A technician opens a cabinet door with this lever, which lies in a recess 22.2 mm wide whose floor is 1.5 mm in front of the door's surface. From the spindle's axis and that surface: a 3 mm pivot pin, 20 mm long, crosses 2 mm up and 5.5 mm forward, through a spindle fork 13.2 mm wide. The lever must spring out 40° and stop on the spindle's flange, which is 21 mm across and 2.2 mm forward. One leg of a torsion spring, 11 mm long, pushes on its back. A lock with an M12 body, flats 10.6 mm apart and a 17 × 1.5 mm bezel sits 98 mm down, its seat 9.5 mm forward, with a 14 mm nut behind. The end, 126 mm from the axis at most, takes 100 N outward or sideways. Indoors; 10,000 a year.

At 100 N the head carries over 11 N m in a section only 8 mm deep, and the shape is hollow with many seats. Zinc die casting makes it in one shot, with only the pin's 3 mm hole drilled.

The lever is 21 mm wide and 136 mm long, with a 1.7 mm skin and 2 mm side walls. Around the pin the cheeks thicken to about 3.5 mm and leave 13.9 mm for the fork. Just below them, where the walls drop to 2 mm, the load at the tip gives roughly 200 MPa. That is below zinc's tensile strength of about 280, but it needs a test.

Above the pivot the back is cut to a 40° heel, which lands flat on the spindle's flange at full lift. A solid seat around the lock backs its nut, and the two flats stop the lock from turning. The bezel sinks 1 mm into the face. Front edges are rounded 2.5 mm for the hand.

CAD program (FreeCAD, mm):

```python
"""Lever."""

from math import atan2, copysign, cos, degrees, radians, sin, sqrt, tan
import FreeCAD as App
import Part
from FreeCAD import Vector

DRAFT = 1
CAST_R = 0.4
SPINDLE_Y = 50
LOCK_Y = -48
LEVER_W, LEVER_REACH, LEVER_FACE, LEVER_EDGE_R = 21, 115, 10.5, 2.5
LEVER_BACK, LEVER_WALL, LEVER_SKIN, HEAD_HOLLOW = 2.5, 2, 1.7, 13.9
PIVOT_Y = 2
PIVOT_Z = 5.5
LIFT = 40
PIVOT_D = 3
EAR_R = 3
FLANGE_Z = 2.2
BEZEL_D = 17
BEZEL_T = 1.5
BEZEL_SEAT = 9.5
LOCK_D = 12
LOCK_FLATS = 10.6
LOCK_PLAY = 0.2


def outline(arcs, z, inset=0):
    """Closed wire of arcs (x, y, radius, start angle, end angle), joined by lines and run counterclockwise."""
    points = []
    for x, y, r, start, end in arcs:
        r -= copysign(inset, end - start)  # hollow corners grow as the outline shrinks
        points.append([
            Vector(x + r * cos(radians(a)), y + r * sin(radians(a)), z)
            for a in (start, (start + end) / 2, end)
        ])
    edges = []
    for i, (a, b, c) in enumerate(points):
        edges.append(Part.Arc(a, b, c).toShape())
        following = points[(i + 1) % len(points)][0]
        if c.distanceToPoint(following) > 1e-6:
            edges.append(Part.LineSegment(c, following).toShape())
    return Part.Wire(edges)


def drafted(arcs, z, height, draft):
    return Part.makeLoft(
        [outline(arcs, z), outline(arcs, z + height, height * tan(radians(draft)))], True, True)


def fillet_at(shape, z, radius):
    """Rounds all the edges that lie at height z."""
    edges = [e for e in shape.Edges if all(abs(v.Z - z) < 0.01 for v in e.Vertexes)]
    return shape.makeFillet(radius, edges)


def lock_section(y, z, play=0):
    r, x = (LOCK_D + play) / 2, (LOCK_FLATS + play) / 2
    h = sqrt(r**2 - x**2)
    return Part.Wire([
        Part.LineSegment(Vector(x, y - h, z), Vector(x, y + h, z)).toShape(),
        Part.Arc(Vector(x, y + h, z), Vector(0, y + r, z), Vector(-x, y + h, z)).toShape(),
        Part.LineSegment(Vector(-x, y + h, z), Vector(-x, y - h, z)).toShape(),
        Part.Arc(Vector(-x, y - h, z), Vector(0, y - r, z), Vector(x, y - h, z)).toShape(),
    ])


def heel_relief():
    """What is cut from behind the lever's head: the heel that is left lands on the spindle's flange at full lift."""
    corner = PIVOT_Y + (PIVOT_Z - FLANGE_Z - (PIVOT_Z - LEVER_BACK) * cos(radians(LIFT))) / sin(radians(LIFT))
    end = LEVER_W / 2 + 1
    profile = [(-LEVER_W, 0), (end, 0), (end, LEVER_BACK + (end - corner) * tan(radians(LIFT))),
               (corner, LEVER_BACK), (-LEVER_W, LEVER_BACK)]
    wire = Part.makePolygon([Vector(-LEVER_W, y, z) for y, z in profile + profile[:1]])
    relief = Part.Face(wire).extrude(Vector(2 * LEVER_W, 0, 0))
    edges = [e for e in relief.Edges if all(abs(v.Y - corner) < 0.01 for v in e.Vertexes)]
    return relief.makeFillet(EAR_R, edges)


def lever_hollows(lock_y):
    x, head = LEVER_W / 2 - LEVER_WALL, HEAD_HOLLOW / 2
    cheek = -(LEVER_W - LEVER_WALL) / 2  # cheeks that carry the pin
    seat_r = (LEVER_W - LEVER_WALL) / 2  # the seat of the lock's nut
    r = 0.7
    # corners between the walls and the seat
    cx = x - r
    cy = sqrt((seat_r + r)**2 - cx**2)
    a = degrees(atan2(cy, cx))
    handle = [
        (0, lock_y, seat_r, 180 - a, a),
        (cx, lock_y + cy, r, 180 + a, 360),
        (cx, cheek - r, r, 0, 90),
        (head + r, cheek + r, r, 270, 180),
        (head - r, head - r, r, 0, 90),
        (-head + r, head - r, r, 90, 180),
        (-head - r, cheek + r, r, 0, -90),
        (-cx, cheek - r, r, 90, 180),
        (-cx, lock_y + cy, r, 180, 360 - a),
    ]
    tip = [
        (0, -LEVER_REACH, x, 180, 360),
        (cx, lock_y - cy, r, 0, 180 - a),
        (0, lock_y, seat_r, -a, a - 180),
        (-cx, lock_y - cy, r, a, 180),
    ]
    ceiling = LEVER_FACE - LEVER_SKIN
    return [
        fillet_at(drafted(arcs, LEVER_BACK, ceiling - LEVER_BACK, 2 * DRAFT), ceiling, CAST_R)
        for arcs in (handle, tip)
    ]


def lever_casting():
    lock_y = LOCK_Y - SPINDLE_Y
    slot = [(0, 0, LEVER_W / 2, 0, 180), (0, -LEVER_REACH, LEVER_W / 2, 180, 360)]
    casting = drafted(slot, LEVER_BACK, LEVER_FACE - LEVER_BACK, DRAFT)
    casting = fillet_at(casting, LEVER_FACE, LEVER_EDGE_R)
    for hollow in lever_hollows(lock_y):
        casting = casting.cut(hollow)
    casting = casting.cut(heel_relief())
    bezel = Part.makeCylinder((BEZEL_D + LOCK_PLAY) / 2, BEZEL_T, Vector(0, lock_y, BEZEL_SEAT))
    spread = 2 * BEZEL_SEAT * tan(radians(2 * DRAFT))
    lock = Part.makeLoft([
        lock_section(lock_y, 0, LOCK_PLAY + spread),
        lock_section(lock_y, BEZEL_SEAT, LOCK_PLAY),
    ], True)
    return casting.cut(bezel).cut(lock)


pivot = Part.makeCylinder(PIVOT_D / 2, 2 * LEVER_W, Vector(-LEVER_W, PIVOT_Y, PIVOT_Z), Vector(1, 0, 0))

result = lever_casting().cut(pivot).removeSplitter()
Part.show(result)
```
